Two wires, each 0.5 mm thick, must wind in together on one gearmotor shaft. All heights are from the motor's face.

- **Shaft:** 3 mm in diameter, 2.5 mm over its flat, tip at 10 mm.
- **Below:** two screw heads reach 3.1 mm.
- **Around:** a guard with a 13.4 mm bore, open at 12.5 mm. A slack wire must not get past the drum's rims.
- **Wires:** their runs lie evenly about a plane at 9.4 mm. Each travels 34.4 mm, with one turn left on when fully out, and ends in a knot.
- **Fixing:** a hex key comes in from the side at 5.75 mm.

The motor gives 590 rpm free, 21 N·mm steadily and 41 N·mm at its limit; it would stall at 84 N·mm. We want at least 320 mm/s of wire and 1.6 N steadily in each. One wire may take the whole load. Twenty a year.

Speed asks for a large drum and pull for a small one. A groove diameter of 11 mm winds at a radius of 5.75 mm, which gives 355 mm/s with the motor running free, and 21 / (2 × 5.75) = 1.8 N steadily in each wire. It does not give both at once: 1.6 N in each wire takes 18.4 N·mm, which slows the motor to 590 × (1 - 18.4 / 84) = 461 rpm and the wire to 277 mm/s, 43 short of what we want. No drum mends that within 21 N·mm. To have both together, the motor must be changed for one of at least 690 rpm free with the same stall torque.

Aluminium 6061-T6 is light to spin up. Flanges, grooves and bore are turned in one chucking, and the small holes are drilled after.

The flanges are 13 mm across, so 0.2 mm remains to the guard, too little for the wire. Each groove is 1.5 mm wide and 1 mm deep. It takes the two turns side by side.

The bore is blind, 6 mm deep, and stops on the shaft's tip. That sets the height without a gauge and leaves 0.9 mm over the screw heads. A thick lower flange, 3.5 mm, holds an M2 set screw level with the key, and the screw bears on the flat.

The knots sit in 2 mm pockets in the end face, joined to the grooves by 0.8 mm holes.

The model, in CadQuery:

```python
"""Drum. Two grooves, one for each wire. The thick flange holds the set screw, whose tip keys it to the shaft's flat.

z = 0 is the drum's lower end, 4 mm above the motor's face.
"""

import cadquery as cq

MOTOR_SHAFT_D = 3
DRUM_D = 11
DRUM_FLANGE_D = 13
DRUM_HUB_L = 3.5
DRUM_GROOVE_W = 1.5
DRUM_RIB = 0.8
DRUM_CHAMFER = 0.2
DRUM_BORE_L = 6  # blind: the drum stops on the shaft's tip, 0.9 clear of the motor screws' heads
DRUM_BORE_CHAMFER = 0.3
DRUM_GROOVES = (DRUM_HUB_L + DRUM_GROOVE_W / 2, DRUM_HUB_L + DRUM_RIB + 1.5 * DRUM_GROOVE_W)
DRUM_L = DRUM_HUB_L + 2 * (DRUM_GROOVE_W + DRUM_RIB)
KNOT_R, KNOT_D, KNOT_DEPTH = 3.5, 2, 4.6  # pockets for the wires' knots
ANCHOR_D = 0.8  # from each groove to its pocket
SET_SCREW_D = 2
SET_SCREW_Z = DRUM_HUB_L / 2

drum = cq.Workplane("XY").circle(DRUM_FLANGE_D / 2).extrude(DRUM_L).edges("%CIRCLE").chamfer(DRUM_CHAMFER)
for z in DRUM_GROOVES:
    drum = drum.cut(
        cq.Workplane("XY", origin=(0, 0, z - DRUM_GROOVE_W / 2))
        .circle(DRUM_FLANGE_D)
        .circle(DRUM_D / 2)
        .extrude(DRUM_GROOVE_W)
    )
drum = drum.cut(cq.Workplane("XY").circle(MOTOR_SHAFT_D / 2).extrude(DRUM_BORE_L))  # N20 shaft
drum = drum.faces("<Z").edges(cq.selectors.RadiusNthSelector(0)).chamfer(DRUM_BORE_CHAMFER)
for side, z in zip((1, -1), DRUM_GROOVES):
    knot = cq.Workplane("XY", origin=(side * KNOT_R, 0, DRUM_L)).circle(KNOT_D / 2).extrude(-KNOT_DEPTH)
    anchor = cq.Workplane("YZ", origin=(side * KNOT_R, 0, z)).circle(ANCHOR_D / 2).extrude(side * DRUM_D)
    drum = drum.cut(knot).cut(anchor)
drum = drum.cut(cq.Workplane("XZ", origin=(0, 0, SET_SCREW_Z)).circle(SET_SCREW_D / 2).extrude(-DRUM_D))

result = drum
```
